- Fixes the two ends of an open timing belt to the moving head of a laser cutter.
- Datum: the belt's centre line at the clamp; x along the belt, y up.
- Belt: round teeth at 3 mm pitch, 15 mm wide, teeth 1.15 mm high and 1.84 mm wide at the root, 1.2 mm thick without its teeth. Both ends meet here.
- Mate: a 6 mm plate on the belt's smooth side, with 3.4 mm holes at x = ±12, y = ±13.5 for M3 x 12 screws. Their heads are on that plate.
- This part lies between the belt's two runs; no tool reaches its back.
- Load: 209 N along the belt if the motor stalls.
- Room: a fixed ledge at y = -20 along the whole travel; 21 mm in depth to the other run's teeth.
- 300 a year.

Teeth, rather than friction, must hold the belt, so the face has 13 grooves at 3 mm pitch. With the ends meeting in the middle, each has about five teeth engaged: 209 / 5 = 42 N a tooth.

The grooves are 2 mm wide and 1.3 mm deep. That leaves 0.15 mm under each tooth, so the clamp presses on the belt's flat lands and doesn't ride on the tips. They are 18 mm long for a 15 mm belt.

The outer two grooves are there to let the clamp seat at its ends. A row of 11 stops at x = ±15, but the belt's next teeth are at x = ±18, right at the plate's edges: 0.92 mm of each tooth's width is then caught under the flat face, which has no room for its 1.15 mm height. The grooves at x = ±18 are open at the edges, with no outer wall to take the belt's pull, so five teeth hold each end.

No nut can be held behind the clamp, so its four holes are tapped M3. After the 6 mm plate and 1.2 mm of belt, 4.8 mm of each screw engages, and none comes through the 6 mm thickness.

The plate is 36 mm square and passes the ledge with 2 mm to spare. It is milled from 6061-T6 in two set-ups. At 300 a year a moulded clamp isn't worth a tool.

CAD program (CadQuery, mm):

```python
"""X belt clamp."""

import cadquery as cq

PITCH = 3
BELT_W = 15
CLAMP, CLAMP_T, CLAMP_TEETH, CLAMP_GROOVE = 36, 6, 13, (BELT_W + 3, 2, 1.3)  # the outer two grooves are open at the plate's edges
CLAMP_HOLES = [(x, y) for x in (-12, 12) for y in (-13.5, 13.5)]


def belt_clamp(hole):
    """Grooved face on z = 0; the belt runs along x."""
    length, width, depth = CLAMP_GROOVE
    grooves = (
        cq.Workplane("XY")
        .rarray(PITCH, 1, CLAMP_TEETH, 1)
        .slot2D(length, width, 90)
        .extrude(depth)
    )
    return (
        cq.Workplane("XY")
        .box(CLAMP, CLAMP, CLAMP_T, centered=(True, True, False))
        .edges("|Z")
        .fillet(3)
        .faces(">Z")
        .workplane(origin=(0, 0, 0))
        .pushPoints(CLAMP_HOLES)
        .hole(hole)
        .cut(grooves)
    )


result = belt_clamp(3)
```
